Design the axle on which each overhung wheel of a toy rover turns. A fifth one stands upright at the nose and carries the swinging front arms.

- One end is pushed by hand into a 4.5 mm hole, 4.5 mm deep or more, and must stay there.
- The other end carries a part with a plain 4.5 mm bore, 8.5 mm long. This must turn freely, 2 mm clear of the supporting face. Beyond a wheel's bore is a recess 5.6 mm wide and 2.9 mm deep.
- The part snaps on, and comes off again with a pull of about 25 N.
- A wheel can carry the rover's whole weight, 2 N, at 24.4 mm beyond the inner end of that bore.
- Speed is 25 rpm, without regular oiling.
- Kits a year: 100,000, so 500,000 pins.

One end must grip and the other must run, so the pin has a different form on each side of a 6 mm collar. The collar is 2 mm thick and sets the distance from the support.

I mould it in acetal, which slides well and stands the bending of the prongs. It lies in the parting, so barbs and slots need no slide.

The fixed end is a hexagon 4.1 mm across flats. Its corners crush by 0.06 mm in the hole.

The running end is 4.35 mm thick, which leaves 0.15 mm of play. Two barbs catch by 0.3 mm each, and their backs slope at 45 degrees so that the part can be pulled off.

The slot between the prongs stops 3.6 mm from the collar. With 2 N on the wheel, the bore's outer end presses with 2 × 24.4 / 8.5 = 5.7 N, 5 mm beyond that point. With the slot upright that gives about 8 MPa; turned flat, about 40 on one prong, which acetal still stands.

The model, in CadQuery:

```python
"""Pivot pin. The long pin, for the overhung wheels and the front frame."""

import math
import cadquery as cq

FIT_DRAFT = 0.6
HOLE = 4.5
BAR_T = 4.5
CRUSH = 0.06  # across the ribs of a push fit that a child makes and undoes
RUN = 0.15
AXLE = HOLE - RUN
LEAD_IN = 0.4
PEG_LAND = 2.8  # the length of a peg that grips and has no draft
COLLAR_D, COLLAR_T, PIN_AF = 6, 2, 4.1  # a pin's collar, and the hexagon of a pin or of a peg that holds alone
BARB, BARB_W, BARB_L, SPLIT, PRONG_GAP = 0.3, 2, 1.7, 1.2, 1.5
BARB_RISE = HOLE / 2 + BARB - AXLE / 2
PIN_PRONG_L = 5.2
JOURNAL_L = 8.5  # of a pivot pin, which is solid for the first 3.6 of it


def turned(profile):
    """A profile (radius, z) revolved about Z."""
    return cq.Workplane("XZ").polyline(profile).close().revolve(360, (0, 0), (0, 1))


def hex_end(length, flats):
    """A hexagon peg for a round hole: its corners are crush ribs, and its flats give them room."""
    r = (HOLE + CRUSH) / 2
    peg = turned([(0, 0), (r, 0), (r, -PEG_LAND), (r - CRUSH, LEAD_IN - length), (r - LEAD_IN, -length), (0, -length)])
    hexagon = cq.Workplane("XY").polygon(6, 2 * flats / math.sqrt(3)).extrude(-length, taper=FIT_DRAFT)
    return peg.intersect(hexagon)


def barbed_axle(z0, barb_z):
    """An axle from z0 with a barb toward +X and -X, whose back starts to rise at barb_z."""
    root, crest, tip = AXLE / 2, HOLE / 2 + BARB, barb_z + BARB_L
    barb = turned([(0, barb_z), (root, barb_z), (crest, barb_z + BARB_RISE), (crest, barb_z + BARB_RISE + 0.2), (root - 0.2, tip), (0, tip)])
    barb = barb.intersect(cq.Workplane("XY", origin=(0, 0, barb_z)).rect(8, BARB_W).extrude(BARB_L))
    axle = turned([(0, z0), (root, z0), (root, barb_z + BARB_RISE), (root - LEAD_IN, tip), (0, tip)])
    return axle.union(barb)


def prong_gap(root, tip):
    """The slot between two prongs that stand along Z, with a round root."""
    return (
        cq.Workplane("XY", origin=(0, 0, root))
        .rect(PRONG_GAP, 2 * COLLAR_D)
        .extrude(tip - root)
        .faces("<Z")
        .edges("|Y")
        .fillet(PRONG_GAP / 2 - 0.05)
    )


barb_z = COLLAR_T + JOURNAL_L + 0.3
split = cq.Workplane("XZ").center(0, -2.1).slot2D(2.8, SPLIT, 90).extrude(COLLAR_D, both=True)

result = (
    cq.Workplane("XY")
    .circle(COLLAR_D / 2)
    .extrude(COLLAR_T)
    .union(barbed_axle(COLLAR_T, barb_z))
    .cut(prong_gap(barb_z - PIN_PRONG_L, barb_z + BARB_L))
    .union(hex_end(BAR_T, PIN_AF))
    .cut(split)
)
```
